Inside the sloping tube at a helicopter's tail, a shaft carries 0.6 N m at 5,860 rpm between two bevel gears. Please design that shaft, 200 a year.

Measure from the lower gear's apex along the shaft. The upper gear's apex is 420 mm away. Both gears have an 8 mm bore and are held by 2.5 mm spring pins, 18.3 mm from their apexes and parallel to each other. The shaft runs in two ball bearings of 8 mm bore, centred 25.4 mm from each apex. Other shafts pass close to the apexes, so keep 8 mm clear of both. We don't want to pay for a third bearing. Grease from the gears reaches the ends; the rest runs dry inside the tube.

Whirling decides this shaft, not torque. The bearings are 369 mm apart, and a solid 8 mm bar would whirl at about 7,200 rpm, some 22% above its running speed. A hollow one with a 1 mm wall loses more weight than stiffness and reaches about 8,900 rpm, or 52% above.

Torsion stays small: 600 N mm × 4 mm / 275 mm⁴ = 8.7 MPa between the pins. Each pin passes 600 / 7 = 86 N to each wall, which is 34 MPa on 2.5 mm² of steel.

I cut it from ground hollow shafting, whose outside already fits the bearings and gears, so nothing needs turning. It is 398 mm long and ends 11 mm from each apex. The two 2.5 mm cross holes lie 7.3 mm from the ends and are drilled the same way through.

The model, in build123d:

```python
"""Riser shaft. z runs up the shaft from its lower end, which lies 11 mm from the lower gear's apex."""

import math
from collections import namedtuple
from build123d import *

BOOM_SPAN = 1089
RISER_SPAN = 420
BEVEL_PIN = 18.3
SHAFT_END = 11
SHAFT_D = 8
SHAFT_WALL = 1
X = Vector(1, 0, 0)
Z = Vector(0, 0, 1)
PITCHES = {2.5: 0.45, 3: 0.5, 4: 0.7, 5: 0.8, 6: 1, 8: 1.25, 10: 1.5, 36: 2}
LEAD_IN = 0.4  # chamfer at the mouth of each seat
Bore = namedtuple("Bore", "kind at along d depth through")


def put(at, z=Z, x=None):
    """A place whose z and x axes point the given ways."""
    return Location(Plane(origin=at, x_dir=x, z_dir=z))


def drilled(at, along, d, depth):
    return Bore("drill", Vector(at), Vector(along), d, depth, True)


def sink(bores):
    """Cuts a table of holes into the piece being built; a blind thread is drilled three pitches deeper."""
    cutters = []
    for b in bores:
        r, mouth = b.d / 2, (b.d / 2 if b.through and b.kind != "seat" else 0.01)
        edge = [(r, -min(mouth, 0.5)), (r, b.depth), (0, b.depth)]
        if b.kind == "seat":
            edge[:1] = [(r + LEAD_IN + mouth, -mouth), (r, LEAD_IN)]
        if b.kind == "tap" and not b.through:
            core, deep = round(b.d - PITCHES[b.d] + 0.01, 1) / 2, b.depth + 3 * PITCHES[b.d]
            edge[2:] = [(core, b.depth), (core, deep), (0, deep + 0.6 * core)]
        if b.kind == "ream" and not b.through:
            edge[2:] = [(0, b.depth + 0.6 * r)]
        section = Face(Wire.make_polygon([(u, 0, v) for u, v in [(0, edge[0][1]), *edge]]))
        cutters.append(put(b.at, b.along) * Solid.revolve(section, 360, Axis.Z))
    if cutters:
        add(cutters, mode=Mode.SUBTRACT)


def broken(profile):
    """A half section (r, z) with its corners broken where a third number gives a chamfer."""
    points = []
    for k, (r, z, *size) in enumerate(profile):
        for u, v, *_ in (profile[k - 1], profile[(k + 1) % len(profile)]) if size else ():
            share = size[0] / math.hypot(u - r, v - z)
            points.append((r + (u - r) * share, z + (v - z) * share))
        points += [] if size else [(r, z)]
    return points


def ring(bore, outside, length, edge=0, start=0):
    corners = [(bore / 2, start), (outside / 2, start), (outside / 2, start + length), (bore / 2, start + length)]
    return [(r, z, edge) if edge and r else (r, z) for r, z in corners]


PIN_IN = BEVEL_PIN - SHAFT_END
BOOM_SHAFT_L, RISER_SHAFT_L = BOOM_SPAN - 2 * SHAFT_END, RISER_SPAN - 2 * SHAFT_END
BOOM_SHAFT_HOLES, RISER_SHAFT_HOLES = ([drilled((SHAFT_D / 2, 0, z), -X, 2.5, SHAFT_D) for z in (PIN_IN, length - PIN_IN)] for length in (BOOM_SHAFT_L, RISER_SHAFT_L))
profile = ring(SHAFT_D - 2 * SHAFT_WALL, SHAFT_D, RISER_SHAFT_L)
bores = RISER_SHAFT_HOLES

with BuildPart() as piece:
    with BuildSketch(Plane.XZ):
        Polygon(*broken(profile), align=None)
    revolve(axis=Axis.Z)
    sink(bores)

result = piece.part
```
